A floor-standing band saw rests on a stand 545 x 375 mm and 498 mm high. Please design one corner leg that serves all four corners.

Sizes run from the corner's two outer faces and from the floor. Panels and a shelf lie inside the leg, 2 mm behind those faces. Their 6.5 mm square holes for M6 bolts are 40 mm from the corner: front and back panels at heights 460 and 339, end panels at 460, the shelf at 303 on both faces. The panels stop 12 mm short of the corner's outer faces, the shelf 13 mm. A floor plate, 73 mm along each side with its corner rounded to 10 mm, fits inside the foot.

On an uneven floor two legs may carry everything: 99 kg of saw and 300 N of work, so 640 N each. Dry, dusty room; 6,000 a year.

The leg has to join panels on two faces, fit every corner and carry 640 N. It is an angle of 75 x 75 mm, 496 mm long, laser-cut from 2 mm DC01 sheet, bent once and powder-coated. The 2 mm wall fills the space outside the panels.

Both faces have the same square holes at 460, 339 and 303 mm. The end panels do not use the one at 339, but with it the leg is symmetrical and fits all four corners. The holes are square so that carriage bolts cannot turn while their nuts are tightened.

The bend is 10 mm inside and 12 mm outside. That matches the floor plate's corner and just uses the room that the panels leave; a larger bend would run into their ends.

Strength decides little: 640 N over the 259 mm² left beside the holes is 2.5 MPa. Each face also has a spare 7 mm hole at 112 mm.

The part in FreeCAD (millimetres):

```python
"""Leg."""

from math import sqrt

import FreeCAD as App
import Part
from FreeCAD import Vector

STAND_H = 498
STAND_T = 2
LEG_W, LEG_R, BOLT_IN, NECK_HOLE = 75, 10, 40, 6.5
TOP_ROW, ARCH_ROW, SHELF_ROW, SPARE_ROW = 460, 339, 303, 112


def folded(w, t, r):
    """Section of a sheet along the x and y axes, bent at the origin with inside radius r."""
    c = r + t  # centre of the bend, in x and y
    outer, inner = c - c / sqrt(2), c - r / sqrt(2)
    edges = [
        Part.LineSegment(Vector(0, w, 0), Vector(0, c, 0)),
        Part.Arc(Vector(0, c, 0), Vector(outer, outer, 0), Vector(c, 0, 0)),
        Part.LineSegment(Vector(c, 0, 0), Vector(w, 0, 0)),
        Part.LineSegment(Vector(w, 0, 0), Vector(w, t, 0)),
        Part.LineSegment(Vector(w, t, 0), Vector(c, t, 0)),
        Part.Arc(Vector(c, t, 0), Vector(inner, inner, 0), Vector(t, c, 0)),
        Part.LineSegment(Vector(t, c, 0), Vector(t, w, 0)),
        Part.LineSegment(Vector(t, w, 0), Vector(0, w, 0)),
    ]
    return Part.Face(Part.Wire([e.toShape() for e in edges]))


def make_leg():
    leg = folded(LEG_W, STAND_T, LEG_R).extrude(Vector(0, 0, STAND_H - STAND_T))

    # Cutters start outside the sheet and end past its inner face
    start, depth = -1, STAND_T + 2
    low = BOLT_IN - NECK_HOLE / 2
    holes = []
    for z in (TOP_ROW, ARCH_ROW, SHELF_ROW):
        bottom = z - NECK_HOLE / 2
        holes.append(Part.makeBox(depth, NECK_HOLE, NECK_HOLE, Vector(start, low, bottom)))
        holes.append(Part.makeBox(NECK_HOLE, depth, NECK_HOLE, Vector(low, start, bottom)))
    holes.append(Part.makeCylinder(7 / 2, depth, Vector(start, BOLT_IN, SPARE_ROW), Vector(1, 0, 0)))
    holes.append(Part.makeCylinder(7 / 2, depth, Vector(BOLT_IN, start, SPARE_ROW), Vector(0, 1, 0)))
    return leg.cut(holes)


result = make_leg()
Part.show(result)
```
